Every slot of a 460 V motor's stator needs insulation between the copper and the earthed iron. There are 24 slots in a motor, so the quantity is 288,000 a year.

Take radii from the motor's axis and lengths from one end of the iron:

- the slot is 5.6 mm wide at radius 41 and 9.6 mm at radius 57, with R1.5 corners at the outer end
- its mouth toward the bore is 2.4 mm wide, from radius 40 to 41
- it is 86 mm long, with stamped edges at both ends
- a 1 mm wedge closes it toward the bore, from radius 41 to 42, and is pushed in after the wires
- the winding's heads begin 2 mm outside each end of the iron.

The wires are pushed in from the bore, so that side must stay open until then. Leave at least 100 mm² inside for copper. The finished stator is dipped in varnish and baked. In service a thermostat stops the motor when the winding reaches 130 °C.

Whatever the insulation takes is lost to copper, so it should be a thin, tough film. Polyester of 0.25 mm suits a winding that is cut off at 130 °C. With its lips it uses about 10.1 mm² of the slot and leaves 104.5. Twice the thickness would leave about 95, which is too little.

The liner is a trough that follows both flanks and the outer end of the slot. It is open toward the bore, so the wires can drop in. Its flanks end at radius 42, where the wedge closes the slot over them.

Each edge has a lip, creased inward under the wedge and reaching 1.5 mm from the slot's flank. Plain edges would only butt against the wedge. There just the film's 0.25 mm edge would part the copper from the earthed iron, and a blank cut slightly narrow would lay the iron bare. The lips leave 2.85 mm open for the wires, more than the slot's mouth.

The winding is drawn to fill the slot right up to the wedge. Its designer is asked to clear the lips, by 0.25 mm in depth and 1.3 mm in width on each side.

It is 90 mm long and stands 2 mm out of the iron at each end. These cuffs bridge the way to the winding's heads, so the wires do not touch the stamped edges where they leave the slot.

The film is cut flat on a steel-rule die and creased hot over a form, so that it keeps its shape when it is slid in. Varnish fixes it later.

The model, in build123d:

```python
"""Slot liner."""

import math
from build123d import *

STACK = 86
SLOT_FOOT, SLOT_HEAD, LINER_T, LINER_CUFF, WEDGE_T = (41, 2.8), (57, 4.8), 0.25, 2, 1  # a slot's radius and half width at its two ends
ADD = Mode.ADD
CUT = Mode.SUBTRACT


def polygon(points, r=0):
    """Corners (x, y) with the radius r, or (x, y, radius)."""
    with BuildSketch() as sketch:
        Polygon(*[p[:2] for p in points], align=None)
        for x, y, radius in ((*p, r)[:3] for p in points):
            if radius:
                fillet(sketch.vertices().sort_by_distance((x, y))[0], radius)
    return sketch.sketch


def prism(sketch, start, end, mode=ADD, draft=0, on=Plane.XY):
    """Extrudes a sketch from start to end; with draft it narrows on the way."""
    faces = [face if face.normal_at().Z > 0 else -face for face in sketch.faces()]
    body = extrude(faces, abs(end - start), taper=draft, mode=Mode.PRIVATE)
    if end < start:
        body = body.mirror(Plane.XY)
    add(body.moved(on.offset(start).location), mode=mode)


def slope(angle):
    return math.tan(math.radians(angle))


SLOT_ANGLE = math.degrees(math.atan2(SLOT_HEAD[1] - SLOT_FOOT[1], SLOT_HEAD[0] - SLOT_FOOT[0]))
SLOT_CORNER = 1.5
LINER_LIP = 1.5  # each edge is creased inward under the wedge, and reaches so far from the slot's flank
LIP_GAP = SLOT_FOOT[1] + WEDGE_T * slope(SLOT_ANGLE) - LINER_LIP  # half the width that stays open for the wires


def slot(inset=0, foot=0):
    """A stator slot, less an inset on its flanks and head, and less a height at its foot."""
    low, high = SLOT_FOOT[0] + foot, SLOT_HEAD[0] - inset
    narrow, wide = (SLOT_FOOT[1] + (r - SLOT_FOOT[0]) * slope(SLOT_ANGLE) - inset / math.cos(math.radians(SLOT_ANGLE)) for r in (low, high))
    return polygon([(low, -narrow), (high, -wide, SLOT_CORNER - inset), (high, wide, SLOT_CORNER - inset), (low, narrow)])


with BuildPart() as part:
    prism(slot(0, WEDGE_T), -LINER_CUFF, STACK + LINER_CUFF)
    prism(slot(LINER_T, WEDGE_T + LINER_T), -LINER_CUFF, STACK + LINER_CUFF, CUT)
    low, high = SLOT_FOOT[0], SLOT_FOOT[0] + 2 * WEDGE_T
    prism(polygon([(low, -LIP_GAP), (high, -LIP_GAP), (high, LIP_GAP), (low, LIP_GAP)]), -LINER_CUFF, STACK + LINER_CUFF, CUT)  # between the lips

result = part.part
```
